This is the left wall of a flat-packed drawer cabinet, 400 mm deep and 597 mm high between the case's underside and the top. Measured from the outer side face, the front face and the underside, the drawer opening starts 22 mm in. A 20 mm square leg stands inside each of the front and rear edges, centred 11.5 mm from that edge's face, its inner face 21.4 mm in, with M4 threads facing the opening at heights of 9, 28 and 242 mm. The top has slots 1.2 x 9.4 mm, centred 21.7 mm in and 10 mm from front and rear, and M4 threads 11.5 mm in, at 95 and 305 mm from the front. The bottom panel must rest on this part; its side wall lies 22 to 22.6 mm in, with 8 mm wide tabs pointing down at 40 and 360 mm. The back is screwed on 11.5 mm from the rear face at a height of 567 mm. Three drawers, each of about 30 N with 100 N in it, hang half their weight, 195 N, on the wall, by two upright carriers spot-welded to its inner face, centred 60 and 348 mm from the front, and a dragged leg pulls its lowest screw with 118 N. Dry rooms; 2,000 a year, with no dies of their own.

One sheet of 0.6 mm DC01 does the work of a wall and two posts. It is laser cut and folded on a press brake. Front and rear fold in 22 mm and then return 18 mm, which makes a stile that the leg fits inside. The return carries the 4.5 mm leg holes, so the leg is drawn tight against it.

An 8 mm tab at the upper end of each return enters the top's slot. This sets the width of the opening at its top from one flat, whatever the bends have added up to.

The upper flange has 5.5 mm holes under the top's threads, loose enough for the scatter of the bends. The lower flange is 28 mm wide, 6 mm more than the stile, so the bottom can stand on it. Its slots are 2 x 9.4 mm, easy on the bottom's tabs. Both flanges are 354 mm long and stop short of the legs. The stiles are folded first, then these flanges. The drawers' carriers and a weld nut for the back are welded on before powder coating.

The model, in FreeCAD:

```python
"""Left side, the middle of its outer face at the origin: x runs to the rear, y up, z into the case.

Names in _Z are heights above the floor, 103 more than from the case's underside.
"""

import FreeCAD as App
import Part
from FreeCAD import Vector

T = 0.6
BEND_R = 1.0  # inside
RELIEF = 2  # notch at the ends of a bend
CORNER_GAP = 0.3  # the upper flange stops this far short of the opening
FLANGE = 18  # the stiles' returns
TAB_W, TAB_L, TAB_R = 8, 3, 1.5  # locating tabs
EASY = 1.4
CLEAR = 4.5
PLAY_HOLE = 5.5  # under a flanged head or a washer: takes up the scatter of the bends
HEIGHT = 725
DEPTH = 400
TOP_H, STILE, RAIL_H = 25, 22, 19
CASE_Z = 103  # underside of the case
FLOOR_Z, LID_Z = CASE_Z + RAIL_H, HEIGHT - TOP_H
SIDE_H = LID_Z - CASE_Z
SEAM = 11.5  # screws and legs stand this far in from an outer face
SEAM_Y = DEPTH / 2 - SEAM
TOP_SCREW_Y = 105
BACK_SCREW_Z = 670
STILE_TAB_Y = DEPTH / 2 - 10  # the stiles' tabs in the top set the width of the opening
SIDE_FLANGE_L = DEPTH - 4 * SEAM  # stops short of the legs
LEDGE, LEDGE_TAB_Y = STILE + 6, 160  # the bottom stands on the sides' lower flanges, its tabs in their slots
LEG_L = 350
LEG_SCREW_Z = (CASE_Z + 9, FLOOR_Z + 9, LEG_L - 5)  # the second heads show beside the lowest drawer
BOTH = (-1, 1)


def flange(at, length, height, back=0):
    """A strip along y, folded up at x = at, with a return if back is given."""
    points = [(at - RELIEF, 0), (at, 0), (at, height)]
    bends = [((at, 0), (at - T, T))]  # outer and inner corner
    if back:
        points += [(at - back, height), (at - back, height - T), (at - T, height - T)]
        bends.append(((at, height), (at - T, height - T)))
    else:
        points.append((at - T, height))
    points += [(at - T, T), (at - RELIEF, T)]

    outline = Part.makePolygon([Vector(x, -length / 2, z) for x, z in points + points[:1]])
    strip = Part.Face(outline).extrude(Vector(0, length, 0))
    for outer, inner in bends:
        for (x, z), radius in ((outer, BEND_R + T), (inner, BEND_R)):
            corner = Vector(x, 0, z)
            edge = min(strip.Edges, key=lambda e: e.CenterOfMass.distanceToPoint(corner))
            strip = strip.makeFillet(radius, [edge])
    return strip


def turned(part, angle):
    return part.rotated(Vector(0, 0, 0), Vector(0, 0, 1), angle)


rear = 1

middle = CASE_Z + SIDE_H / 2

# flat between the bends, notched for the upper and lower flanges
width = DEPTH - 2 * RELIEF
side = Part.makeBox(width, SIDE_H, T, Vector(-width / 2, -SIDE_H / 2, 0))
notch = SIDE_FLANGE_L + 2 * RELIEF
side = side.cut(
    [Part.makeBox(notch, 2 * RELIEF, T, Vector(-notch / 2, e * SIDE_H / 2 - RELIEF, 0)) for e in BOTH]
)

stile = flange(DEPTH / 2, SIDE_H, STILE, FLANGE)
side = side.fuse(
    [
        stile,
        turned(stile, 180),
        turned(flange(SIDE_H / 2, SIDE_FLANGE_L, STILE - CORNER_GAP), 90),
        turned(flange(SIDE_H / 2, SIDE_FLANGE_L, LEDGE), 270),
    ]
).removeSplitter()

# screw holes in the upper flange
cuts = [
    Part.makeCylinder(PLAY_HOLE / 2, T, Vector(e * TOP_SCREW_Y, SIDE_H / 2, SEAM), Vector(0, -1, 0))
    for e in BOTH
]

# slots in the lower flange
slot_w, slot_h = TAB_W + EASY, T + EASY
cuts += [
    Part.makeBox(
        slot_w,
        T,
        slot_h,
        Vector(e * LEDGE_TAB_Y - slot_w / 2, -SIDE_H / 2, STILE + T / 2 - slot_h / 2),
    )
    for e in BOTH
]

# screw holes in the returns
cuts += [
    Part.makeCylinder(CLEAR / 2, T, Vector(x, z - middle, STILE - T))
    for x, z in [(e * SEAM_Y, z) for e in BOTH for z in LEG_SCREW_Z] + [(rear * SEAM_Y, BACK_SCREW_Z)]
]

side = side.cut(cuts)

# tabs at the upper ends of the returns
tabs = []
for e in BOTH:
    tab = Part.makeBox(TAB_W, TAB_L, T, Vector(e * STILE_TAB_Y - TAB_W / 2, LID_Z - middle, STILE - T))
    corners = [
        edge
        for edge in tab.Edges
        if edge.BoundBox.ZLength > T / 2 and edge.CenterOfMass.y > LID_Z - middle + TAB_L / 2
    ]
    tabs.append(tab.makeFillet(TAB_R, corners))

result = side.fuse(tabs).removeSplitter()
Part.show(result)
```
